Holds an optical encoder together as one unit. Datum: the circuit board's inner face, z = 0, motor side positive; y up; mm.
- Spindle bearings, 26 x 5: z 10.5 to 15.5 and 17.5 to 22.5. The first is glued against a stop; the second slides under a 40 N spring.
- Board, 88 across: on an 80 circle, four M3 screws from 45° and 2 mm dowels at 110° and 340°.
- Code disc, 70 across, z 4.4 to 5.9, gauged through the side at the bottom.
- Grating, 17.9 high x 7.5 x 1, centred at y -26, back face z 7, 0.1 from the disc.
- Three lamps, 4.7 across, at y -20.4, -26 and -31.6. Their board seats at z 14, with M2.5 screws at x ±12.5, y -26.
- Flexible leaf: seats at x ±32, z 20.7, M3.
- Room: radius 44.5; the leaf's outer screws lie beyond. Warm, dry; 3000 a year.

Everything optical hangs on one 0.1 mm gap, so grating, board and bearings belong in one stiff piece. It is a die-cast A380 cup, 88 mm across and 11 mm deep, with walls of about 2.5 mm. The die parts at the rim, and posts, legs and boss all taper toward their open ends.

The bearing seat is bored to 26.02 mm in a 32 mm boss; a 2 mm lip stops the first bearing. The grating sits on a raised land, milled in one holding with the rim and board posts, so these faces are parallel. Each lamp shines through its own 4.8 mm bore in that land, which keeps the three beams apart.

Four posts take the board's screws. They stand 1.3 mm outside the code disc at their roots. Two legs reach forward to the leaf, and two short posts carry the lamp board. A notch 12 mm wide at the bottom lets a feeler reach the gap, and later the lamp's wires lie in it.

CAD program (FreeCAD, mm):

```python
"""Encoder frame.

The solid's z = 0 is the motor-side face of the cup's floor, so the brief's z is this z plus 11; +Z points to the motor and +Y up.
Names that start with Z_ are places along the motor's axis, measured from its mounting face.
"""

import math
import FreeCAD as App
import Part
from FreeCAD import Vector

PITCH = {2.5: 0.45, 3: 0.5, 4: 0.7, 5: 0.8, 6: 1.0, 8: 1.25, 12: 1.75}
TAP_DRILL = {2.5: 2.05, 3: 2.5, 4: 3.3, 5: 4.2, 6: 5.0, 8: 6.8, 12: 10.2}
DRILL_POINT = 140
BEARING_PLAY = 0.02  # H7
LEAD_IN = 0.5
DIE_STOCK = 0.5
CORE_DRAFT = 1.5
DIE_WALL = 2.5
FLANGE_T = 18
FRAME_L = 250
Z_FRAME = -FLANGE_T
Z_REAR = Z_FRAME - FRAME_L
REAR_T = 11
LEDGE_H = 5
Z_REAR_FLOOR = Z_REAR - REAR_T
Z_CUP, CUP_D, CUP_L, CUP_FLOOR, CUP_BOSS_D, CUP_LIP_D, CUP_LIP = -294, 88, 11, 2.5, 32, 23.5, 2
ENCODER_BEARING = (17, 26, 5)  # 6803
SHIM_T = 0.5  # picked, 0.3 to 0.7 in steps of 0.02, by a depth gauge on grating and hub flange before the disc goes on
SHIM_AND_SPACER = 2.5  # the spacer is picked with the shim, so that the hub's circlip always finds its groove
SPACER_L = SHIM_AND_SPACER - SHIM_T
Z_CUP_SEAT = Z_CUP - CUP_FLOOR + CUP_LIP
Z_SPACER = Z_CUP_SEAT + ENCODER_BEARING[2]
Z_CUP_BOSS = Z_SPACER + SPACER_L + ENCODER_BEARING[2]
POST_D, POST_PCD, POST_TAP = 7, 80, 7.5
PEG_D = 2
PEG_IN = 5.5
PEG_ANGLES = (110, 340)
HEAD_R, LAMP_PITCH = 26, 5.6  # the reading head lies straight under the axis
LAND, LAND_H = (9, 19), 4  # the grating's seat, milled with the posts
LAMP_BORE = 4.8
LAMP_POST_D, LAMP_POST_H, LAMP_SCREWS = 6, 3, [(-12.5, -26), (12.5, -26)]
WIRE_NOTCH_D, WIRE_NOTCH_AT = 12, 42.5  # through cup and board: a feeler reaches the gap here, and later the lamp's wires lie in it
COUPLING_T = 0.3
LEG_PCD = 64
LEG_D = 8
Z_LEDGE = Z_REAR_FLOOR - LEDGE_H


def tan(angle):
    return math.tan(math.radians(angle))


def polar(radius, angle):
    return radius * math.cos(math.radians(angle)), radius * math.sin(math.radians(angle))


def on_circle(pcd, count, first):
    return [polar(pcd / 2, first + 360 * k / count) for k in range(count)]


LEGS = on_circle(LEG_PCD, 2, 0)
POSTS = on_circle(POST_PCD, 4, 45)
PEGS = [polar(POST_PCD / 2, angle) for angle in PEG_ANGLES]
LAMPS = [(0, k * LAMP_PITCH - HEAD_R) for k in (-1, 0, 1)]


def rounded_polygon(points):
    """A closed wire through (x, y) corners; a third number rounds that corner."""
    corners = [Vector(p[0], p[1], 0) for p in points]
    bends = []
    for i, corner in enumerate(corners):
        if len(points[i]) == 3:
            radius = points[i][2]
            back = (corners[i - 1] - corner).normalize()
            ahead = (corners[(i + 1) % len(corners)] - corner).normalize()
            half = back.getAngle(ahead) / 2
            length = radius / math.tan(half)
            middle = corner + (back + ahead).normalize() * (radius / math.sin(half) - radius)
            bends.append((corner + back * length, middle, corner + ahead * length))
        else:
            bends.append((corner,))
    edges = []
    for i, bend in enumerate(bends):
        edges.append(Part.LineSegment(bends[i - 1][-1], bend[0]).toShape())
        if len(bend) == 3:
            edges.append(Part.Arc(*bend).toShape())
    return Part.Wire(edges)


def revolved(points):
    """A solid turned about Z, from the (radius, z) corners of its half section."""
    section = Part.Face(rounded_polygon(points))
    section.rotate(Vector(0, 0, 0), Vector(1, 0, 0), 90)
    return section.revolve(Vector(0, 0, 0), Vector(0, 0, 1), 360)


def drill_depth(size, thread_depth):
    return thread_depth + 2 * PITCH[size]


def point_length(d):
    return d / 2 / tan(DRILL_POINT / 2)


def blind_hole(d, depth, thread=0, thread_depth=0):
    """What a drill, and after it a tap or reamer, takes away below z = 0."""
    mouth = [(thread / 2, 0), (thread / 2, -thread_depth), (d / 2, -thread_depth)] if thread else [(d / 2, 0)]
    return revolved([(0, 0), *mouth, (d / 2, -depth), (0, -depth - point_length(d))])


def tapped_hole(size, thread_depth):
    return blind_hole(TAP_DRILL[size], drill_depth(size, thread_depth), size, thread_depth)


def facing_rear(x, y, z):
    return App.Placement(Vector(x, y, z), App.Rotation(Vector(0, 1, 0), 180))


CUP_BOSS_H, LEG_H, CUP_SEAT_D = Z_CUP_BOSS - Z_CUP, Z_LEDGE - COUPLING_T - Z_CUP, ENCODER_BEARING[1] + BEARING_PLAY
CUP_BORE = [(CUP_SEAT_D / 2 + LEAD_IN, CUP_BOSS_H), (CUP_SEAT_D / 2, CUP_BOSS_H - LEAD_IN), (CUP_SEAT_D / 2, Z_CUP_SEAT - Z_CUP),
            (CUP_LIP_D / 2, Z_CUP_SEAT - Z_CUP), (CUP_LIP_D / 2, -CUP_FLOOR)]


def land_outline(inset, z):
    x, y, radius = LAND[0] / 2 - inset, LAND[1] / 2 - inset, 1 - inset
    outline = rounded_polygon([(-x, -y, radius), (x, -y, radius), (x, y, radius), (-x, y, radius)])
    outline.translate(Vector(0, -HEAD_R, z))
    return outline


def encoder_frame_casting():
    """A cup with the board's posts and the grating's land inside, and bearing boss, legs and lamp posts in front; the die parts at the rim."""
    s, rim, lean = DIE_STOCK, -CUP_L - DIE_STOCK, 2 * tan(CORE_DRAFT)
    top, seat = CUP_BOSS_H + s, Z_CUP_SEAT - Z_CUP + s
    taper = tan(2 * CORE_DRAFT)
    casting = revolved([
        (CUP_LIP_D / 2 - s, -CUP_FLOOR), (CUP_LIP_D / 2 - s - 0.2, seat), (CUP_SEAT_D / 2 - s - 0.5, seat, 0.8), (CUP_SEAT_D / 2 - s, top),
        (CUP_BOSS_D / 2, top), (CUP_BOSS_D / 2 + top * tan(CORE_DRAFT), 0, 1), (CUP_D / 2 - CUP_L * tan(CORE_DRAFT), 0, 2), (CUP_D / 2, rim),
        (CUP_D / 2 - DIE_WALL, rim), (CUP_D / 2 - DIE_WALL - CUP_L * lean, -CUP_FLOOR, 1)])
    added = []
    radius, height = POST_D / 2 + 0.2, -CUP_FLOOR + 0.5 - rim
    for x, y in POSTS + PEGS:
        added.append(Part.makeCone(radius, radius - height * taper, height, Vector(x, y, -CUP_FLOOR + 0.5), Vector(0, 0, -1)))
    height = LAND_H + s - CUP_FLOOR
    added.append(Part.makeLoft([land_outline(0, -CUP_FLOOR), land_outline(height * taper, -CUP_FLOOR - height)], True, True))
    for places, d, height in ((LAMP_SCREWS, LAMP_POST_D, LAMP_POST_H), (LEGS, LEG_D, LEG_H + s)):
        for x, y in places:
            added.append(Part.makeCone(d / 2, d / 2 - height * taper, height, Vector(x, y, 0)))
    return casting.fuse(added).removeSplitter()


def wire_notch():
    r, y = WIRE_NOTCH_D / 2, -WIRE_NOTCH_AT
    end = Part.Arc(Vector(-r, y, 0), Vector(0, y + r, 0), Vector(r, y, 0)).toShape()
    sides = Part.makePolygon([Vector(r, y, 0), Vector(r, y - WIRE_NOTCH_D, 0), Vector(-r, y - WIRE_NOTCH_D, 0), Vector(-r, y, 0)])
    notch = Part.Face(Part.Wire([end, *sides.Edges]))
    notch.translate(Vector(0, 0, -CUP_L - 1))
    return notch.extrude(Vector(0, 0, 2 * (CUP_L + 1)))


boss, wall = CUP_BOSS_D / 2 + 4, CUP_D / 2 + 1
cup = encoder_frame_casting().common(
    revolved([*CUP_BORE, (CUP_LIP_D / 2, -CUP_L), (wall, -CUP_L), (wall, LEG_H), (boss, LEG_H), (boss, CUP_BOSS_H)]))
cup = cup.cut(Part.makeBox(LAND[0] + 1, LAND[1] + 1, 1, Vector(-(LAND[0] + 1) / 2, -HEAD_R - (LAND[1] + 1) / 2, -LAND_H - 1)))
cup = cup.cut(wire_notch())

holes = []
for places, d in ((LAMPS, LAMP_BORE), (LAMP_SCREWS, 2.5), (LEGS, 3)):
    for x, y in places:
        holes.append(Part.makeCylinder(d / 2, 2 * (CUP_L + 1), Vector(x, y, -CUP_L - 1)))
for x, y in POSTS:
    holes.append(tapped_hole(3, POST_TAP).transformed(facing_rear(x, y, -CUP_L).toMatrix()))
for x, y in PEGS:
    holes.append(blind_hole(PEG_D, PEG_IN + 1).transformed(facing_rear(x, y, -CUP_L).toMatrix()))
cup = cup.cut(holes).removeSplitter()

result = cup
Part.show(result)
```
